- Holds an emergency stop button where a standing operator can hit it.
- Foot: a 12 mm plate with an 11 mm hole, its top 106 mm above ground.
- Head: an 8 mm plate with a countersunk hole for an M10 screw. It carries a button box 53 mm high.
- The button's underside must be at least 600 mm above ground.
- Design load: a 100 N sideways push at the button, 530 mm above the foot.
- Outdoors, in rain. 12 a year.

The height follows from the stack: 106 + 440 + 8 + 53 = 607 mm to the button's underside, so the post is 440 mm long.

A 100 N push makes 53 N m at the foot. In a 25 mm solid aluminium bar that is about 35 N/mm², and the top moves roughly 3 mm, which still feels firm to the hand. A tube would save little weight and would need plugs for its threads.

Each end is faced square on the lathe and tapped M10, 21 mm deep, so one screw at each end holds the post and nothing is welded. Inside its chamfer, a 24 mm face bears on the plate; the post can't tip while the screw clamps with more than 53 N m / 12 mm = 4.4 kN. Small chamfers remove the sharp edges, and black anodising suits the weather.

CAD program (CadQuery, mm):

```python
"""Stop post."""

import cadquery as cq

STOP_POST = (25, 440)
PITCH = {3: 0.5, 4: 0.7, 5: 0.8, 6: 1, 8: 1.25, 10: 1.5, 12: 1.75}


def tapped(body, face, size, depth):
    """Blind metric threads, drilled three pitches deeper."""
    return (
        body.faces(face).workplane(origin=(0, 0, 0))
        .hole(size, depth)
        .faces(face).workplane(origin=(0, 0, 0))
        .hole(size - PITCH[size], depth + 3 * PITCH[size])
    )


def round_post(d, length, size, depth):
    body = cq.Workplane("XY").circle(d / 2).extrude(length).faces("|Z").edges().chamfer(0.5)
    for face in ("<Z", ">Z"):
        body = tapped(body, face, size, depth)
    return body


result = round_post(*STOP_POST, 10, 21)
```
